- Keeps air out of the joint between a lift-off collar and the flat plastic body below it, in a laboratory vacuum manifold.
- Datum: centre of the collar's underside.
- It sits in a groove 2 mm deep in that underside. Inner wall 133 x 91 mm with R7.5 corners, outer wall 146.5 x 98.5 mm with R3.5 corners.
- Four 5.4 mm guide holes open into the groove at ±69.75, ±45.75 mm, with 4 mm pins in them. The holes are blind.
- The joint closes until the plastic faces meet.
- Vacuum inside: 51 to 68 kPa, at times 101. A hand press of 40 N at most makes the first contact.
- The collar is lifted off after every run, and the gasket goes with it.
- Wiped with ethanol and dilute bleach. 500 a year.

The guide holes decide the shape. Outside them only 0.8 mm of the groove is left, so the seal must pass on their inner side. I lay the frame against the groove's inner wall, which also supports it when outside air pushes inward.

At 3 mm wide, its corners just clear the holes. At 4 mm they would run into the pins. Much narrower, the frame would be hard to handle and stick down.

The material is closed-cell EPDM foam, 3 mm thick. It stands 1 mm out of the groove and is squeezed by a third when the faces meet. At about 70 kPa over 1,330 mm² that takes 93 N, which the vacuum supplies. The first 0.3 mm takes roughly 30 N by hand, still to be tested.

It is die-cut in one piece from self-adhesive sheet, so there is no joint to leak and it lifts with the collar.

The model, in build123d:

```python
"""Collar gasket at its free thickness. z = 0 is its lower face, 1 mm below the collar's underside."""

from build123d import *

GASKET_T = 3
RIM_INNER = (133, 91, 7.5)
RIM_GASKET_W = 3  # it lies against the groove's inner wall and passes inside the pins


def grown(outline, by):
    length, width, radius = outline
    return length + 2 * by, width + 2 * by, radius + by


def frame(outer, inner):
    with BuildSketch() as sketch:
        RectangleRounded(*outer)
        RectangleRounded(*inner, mode=Mode.SUBTRACT)
    return sketch.sketch


with BuildPart() as gasket:
    extrude(frame(grown(RIM_INNER, RIM_GASKET_W), RIM_INNER), amount=GASKET_T)

result = gasket.part
```
